This floor carries all the optics in a laser marker's head. x runs right from the centreline, y back from the column's back, heights from the underside.

Below, the lift's saddle, 56 wide, y -78 to 48, sits 2 deep; M5 at (±18,-38), (±18,-68). Above, the scanner takes M4 on 56 square about (0,-200), its 64 mm lens hanging through. M3 positions: laser, 38 x 150 about (-12.7,-20); expander, (-12.7±12,-119); combiner, (-10,-160), (6,-144); boards, (37,-83), (37,-33), (37,17), (±38,-104), (38,-160), (-38,-141). Pins of 3 mm locate scanner, ±(30,21) from its middle, laser, (0,±60), and expander, ±(6.5,4).

Wires pass at x 4 to 25, y -21 to -6. End panels meet it at y -288 and 62, M2.5 at x ±47, 6 up. A cover, 110 wide with 1.5 walls, slides on from the front. A 50 N hand leans at y -200. Keep it light; 2,000 yearly.

The cover has to slide along the whole floor, so the section is constant and 6063 is extruded, sawn to 350 and milled. The die brings a 45 degree dovetail, 2.5 high, along each side. It is 106.4 wide in a cover 107 wide inside, which leaves 0.3 a side to slide. The deck between is faced flat, because the optics line up from it.

The floor is 9.5 thick. Over the saddle's 2 mm recess that leaves 7.5 of thread for the M5 screws. The hand acts 122 ahead of the saddle: as a plain 110 x 9.5 strip the floor bends 50 x 122³/(3 x 70,000 x 7,860) = 0.055 mm.

Scanner, expander and combiner are screwed from below through countersinks, so they need no flanges. Laser, boards and end panels get threads. The locating pins are pressed in.

Three pockets between the mountings take out 39 cm³, about 105 g that the lift needn't carry. The lens passes a 65 mm hole.

The part in CadQuery (millimetres):

```python
"""Head floor."""

import cadquery as cq

LENS_Y = -200  # middle of the marking field
GUIDE_Y = -15
INNER_W = 56
SADDLE_L = 126
SADDLE_R = 3
SADDLE_SINK = 2
HEAD_HOLES = [(x, y) for x in (-18, 18) for y in (-23, -53)]  # the head is screwed to the saddle here
FLOOR_WINDOW_X = (4, 25)
WINDOW_Y = (-6, 9)
WINDOW_R = 4
HEAD_W, HEAD_FRONT, HEAD_REAR = 110, -292, 66
HEAD_LOW_R = 5.5
FLOOR_T, PANEL_T, COVER_T = 9.5, 4, 1.5  # the cover's wall
SEAM_R = 0.4
FLOOR_FRONT, FLOOR_REAR = HEAD_FRONT + PANEL_T, HEAD_REAR - PANEL_T
PANEL_SCREW_X, PANEL_SCREW_LOW = 47, 6
SADDLE_PLAY = 0.2
LENS_WAY = 65
FLOOR_POCKETS = [((-41, 41), (-276, -236), 2.5), ((12, 44), (-136, -110), 2.5), ((-43, 23), (-2, 34), 4.5)]  # x, y and what is left
POCKET_R = 10
DECK_W, DOVETAIL_H, DOVETAIL_LAND, DOVETAIL_PLAY = 94, 2.5, 0.4, 0.3  # the cover slides onto the floor's dovetail
BEAM_X = -12
LASER_X = BEAM_X - 0.7  # the combiner's slanted glass shifts the beam by so much
LASER_Y = -20
LASER_W = 48
LASER_L = 140
LASER_FOOT = 10
LASER_FOOT_T = 4
EXPANDER_Y = -119
EXPANDER_HOLES = [(-12, 0), (12, 0)]
LASER_DOWEL, EXPANDER_DOWEL, SCANNER_DOWEL = (0, 60), (6.5, 4), (30, 21)  # each has a twin across the piece's middle
COMBINER_Y = -154
COMBINER_HOLES = [(2, -6), (18, 10)]
SCANNER_PITCH = 56
CONTROLLER_Y = -132
PILLAR_THREAD_L = 6
CONTROLLER_HOLES = [(38, -28), (38, 28), (-38, 28), (-38, -9)]
BRACKET_X = 27
BRACKET_Y = -33
BRACKET_T = 2
BRACKET_HOLES = [(10, y) for y in (-50, 0, 50)]
PITCH = {2.5: 0.45, 3: 0.5}
CLEARANCE = {3: 3.4, 4: 4.5}
SUNK_HEAD = 2.24  # x d
DOWEL_PRESS = -0.01
DOWEL_ROOM = 1
SPARE = 2  # in a blind hole, the pitches that the tap runs past the tip, and the drill past the tap
SIDES = (-1, 1)

DECK = cq.Workplane("XY", origin=(0, 0, FLOOR_T))
UNDERSIDE = cq.Workplane(cq.Plane(origin=(0, 0, 0), xDir=(1, 0, 0), normal=(0, 0, -1)))  # its y axis runs to the front
FRONT_END = cq.Workplane("XZ", origin=(0, FLOOR_FRONT, 0))
REAR_END = cq.Workplane("ZX", origin=(0, FLOOR_REAR, 0))


def shifted(points, x, y):
    return [(x + px, y + py) for px, py in points]


def dowel_pair(x, y):
    """Two points across the middle of a place."""
    return [(side * x, side * y) for side in SIDES]


def corners(width, length):
    return [(x * width / 2, y * length / 2) for x in SIDES for y in SIDES]


def pocket(x, y, z, radius):
    """An upright pocket or window with a cutter's corners."""
    return (
        cq.Workplane("XY", origin=(sum(x) / 2, sum(y) / 2, z[0]))
        .rect(x[1] - x[0], y[1] - y[0])
        .extrude(z[1] - z[0])
        .edges("|Z")
        .fillet(radius)
    )


def sunk_holes(body, points, d):
    """Holes that the screws pass, with their countersinks in the underside."""
    return (
        body.copyWorkplane(UNDERSIDE)
        .pushPoints([(x, -y) for x, y in points])
        .cskHole(CLEARANCE[d], SUNK_HEAD * d, 90)
    )


def tapped_holes(body, place, points, d, length):
    """Blind threads for screws that reach so deep, with the tap drill's extra depth."""
    pitch = PITCH[d]
    depth = length + SPARE * pitch
    body = body.copyWorkplane(place).pushPoints(points).hole(d, depth)
    return body.copyWorkplane(place).pushPoints(points).hole(d - pitch, depth + SPARE * pitch)


floor = (
    cq.Workplane("XY", origin=(0, FLOOR_FRONT, 0))
    .box(HEAD_W, FLOOR_REAR - FLOOR_FRONT, FLOOR_T, centered=(True, False, False))
    .edges("|Y and <Z")
    .fillet(HEAD_LOW_R)
    .edges("|Y and >Z")
    .fillet(SEAM_R)
)

# the 45 degree dovetail on top of the floor
half = HEAD_W / 2 - COVER_T - DOVETAIL_PLAY
root, top = half - DOVETAIL_H + DOVETAIL_LAND, FLOOR_T + DOVETAIL_H
rib = (
    cq.Workplane("XZ", origin=(0, FLOOR_REAR, 0))
    .polyline([(DECK_W / 2, FLOOR_T), (root, FLOOR_T), (half, top - DOVETAIL_LAND), (half, top), (DECK_W / 2, top)])
    .close()
    .extrude(FLOOR_REAR - FLOOR_FRONT)
)
floor = floor.union(rib).union(rib.mirror("YZ"))

# pockets and windows
for x, y, left in FLOOR_POCKETS:
    floor = floor.cut(pocket(x, y, (left, FLOOR_T), POCKET_R))
recess = INNER_W / 2 + SADDLE_PLAY
floor = floor.cut(pocket((-recess, recess), (GUIDE_Y - SADDLE_L / 2 - SADDLE_PLAY, HEAD_REAR), (0, SADDLE_SINK), SADDLE_R))
floor = floor.cut(pocket(FLOOR_WINDOW_X, [GUIDE_Y + y for y in WINDOW_Y], (0, FLOOR_T), WINDOW_R))
floor = floor.copyWorkplane(DECK).pushPoints([(0, LENS_Y)]).hole(LENS_WAY)

# optics and scanner screws, from below
floor = sunk_holes(floor, shifted(EXPANDER_HOLES, LASER_X, EXPANDER_Y) + shifted(COMBINER_HOLES, BEAM_X, COMBINER_Y), 3)
floor = sunk_holes(floor, shifted(corners(SCANNER_PITCH, SCANNER_PITCH), 0, LENS_Y), 4)

# threads
floor = floor.copyWorkplane(DECK).pushPoints(shifted(HEAD_HOLES, 0, GUIDE_Y)).hole(5)
laser_holes = shifted(corners(LASER_W - LASER_FOOT, LASER_L + LASER_FOOT), LASER_X, LASER_Y)
floor = tapped_holes(floor, DECK, laser_holes, 3, 8 - LASER_FOOT_T)
floor = tapped_holes(floor, DECK, shifted(BRACKET_HOLES, BRACKET_X, BRACKET_Y), 3, 8 - BRACKET_T)
floor = tapped_holes(floor, DECK, shifted(CONTROLLER_HOLES, 0, CONTROLLER_Y), 3, PILLAR_THREAD_L)
floor = tapped_holes(floor, FRONT_END, [(side * PANEL_SCREW_X, PANEL_SCREW_LOW) for side in SIDES], 2.5, 10 - PANEL_T)
floor = tapped_holes(floor, REAR_END, [(PANEL_SCREW_LOW, side * PANEL_SCREW_X) for side in SIDES], 2.5, 10 - PANEL_T)

# reamed holes, a press fit for 3 x 8 dowels
dowels = (
    shifted(dowel_pair(*LASER_DOWEL), LASER_X, LASER_Y)
    + shifted(dowel_pair(*EXPANDER_DOWEL), LASER_X, EXPANDER_Y)
    + shifted(dowel_pair(*SCANNER_DOWEL), 0, LENS_Y)
)
floor = floor.copyWorkplane(DECK).pushPoints(dowels).hole(3 + DOWEL_PRESS, 8 / 2 + DOWEL_ROOM)

result = floor
```
